Rear end plate of the rotating cage that holds three planets in a servo gearhead's output stage.

- Datum: the face toward the motor, z = 0. The cage's posts meet the other face at z = 7 mm.
- A thin ball bearing, 45 mm bore and 7 mm wide, sits round it from 0 to 7 mm and carries 780 N.
- Three planet pins end in it, 6 mm across, at a radius of 16.8 mm and at 0°, 120° and 240°. Each pushes sideways with up to 1,400 N.
- Three posts stand at 60°, 180° and 300°, from 8 to 24.5 mm radius. They are 5.7 mm wide at 12.5 mm and 14.7 mm wide at 18.5 mm, and may be drilled.
- A sun gear, 12.46 mm over its tips, turns through the middle.
- A thrust washer, 19 mm outside, rubs on the motor side, where another part turns 0.6 mm away.
- 1,500 a year.

The pins bring 3 × 1,400 N × 16.8 mm = 71 N m, which has to reach the posts. Screws alone would rely on friction, so a 4 mm dowel in each post takes the torque: 1,280 N each, about 100 MPa in shear. They sit at 18.5 mm, where the posts are wide. M3 screws at 12.5 mm only hold the plate down.

The dowel holes are 3.99 mm and stop 1 mm short of the motor side, so no dowel can work its way out. The pin holes are 5.99 mm and go through.

Screw heads lie in counterbores 3.2 mm deep, clear of the part behind. These begin at a radius of 9.5 mm, right outside the thrust washer. The 13.5 mm bore clears the sun by 0.5 mm.

It is turned from 42CrMo4, and the 45 mm journal is ground. Pins and dowels must enter two pieces at once, so their holes keep a position of 0.0125 mm from journal and joint face.

The model, in CadQuery:

```python
"""Carrier cheek. The cage's rear cheek; z = 0 faces the motor."""

import cadquery as cq

EDGE = 0.3  # broken edges
K5 = 0.005  # a bearing's journal over its nominal size
GRIP = 0.01  # interference of a light press fit

OUTPUT_MODULE, OUTPUT_SUN, OUTPUT_PLANET = 0.7, 15, 33
OUTPUT_ORBIT = OUTPUT_MODULE * (OUTPUT_SUN + OUTPUT_PLANET) / 2
PLANETS = 3
CARRIER_BEARING = (45, 58, 7)
CHEEK_T = CARRIER_BEARING[2]
CHEEK_BORE = 13.5
CAGE_SCREW_R = 12.5
CAGE_COUNTERBORE_D, CAGE_COUNTERBORE = 6, 3.2
CAGE_DOWEL_D, CAGE_DOWEL_L, CAGE_DOWEL_R = 4, 10, 18.5  # one in each post takes the cheek's torque, and a screw holds the cheek down
PIN_END_D = 6
CLEARANCE = {2.5: 2.7, 3: 3.4, 4: 4.5, 5: 5.5}
CAGE_TAP = (3, 9, 10.5)

CARRIER_JOURNAL_D = CARRIER_BEARING[0] + K5
PIN_HOLE_D = PIN_END_D - GRIP
CHEEK_HOLE_D = CAGE_DOWEL_D - GRIP
CAGE_HOLE_L = CAGE_DOWEL_L / 2 + 1  # a dowel's hole here and its hole in the post are both blind, and shut it in

# the disc and its bore, all edges broken
cheek = (
    cq.Workplane("XY")
    .circle(CARRIER_JOURNAL_D / 2)
    .circle(CHEEK_BORE / 2)
    .extrude(CHEEK_T)
    .edges("%CIRCLE")
    .chamfer(EDGE)
)

# reamed holes for the output pins, with their lead-in at the top
cheek = (
    cheek.faces(">Z").workplane(origin=(0, 0, CHEEK_T))
    .polarArray(OUTPUT_ORBIT, 0, 360, PLANETS)
    .cskHole(PIN_HOLE_D, PIN_HOLE_D + EDGE, 90)
)

# blind dowel holes, flat at their ends
cheek = (
    cheek.faces(">Z").workplane(origin=(0, 0, CHEEK_T))
    .polarArray(CAGE_DOWEL_R, 180 / PLANETS, 360, PLANETS)
    .cskHole(CHEEK_HOLE_D, CHEEK_HOLE_D + EDGE, 90, depth=CAGE_HOLE_L)
)

# cage screws, their heads sunk in the motor side
cheek = (
    cheek.faces("<Z").workplane(origin=(0, 0, 0))
    .polarArray(CAGE_SCREW_R, 180 / PLANETS, 360, PLANETS)
    .cboreHole(CLEARANCE[CAGE_TAP[0]], CAGE_COUNTERBORE_D, CAGE_COUNTERBORE)
)

result = cheek
```
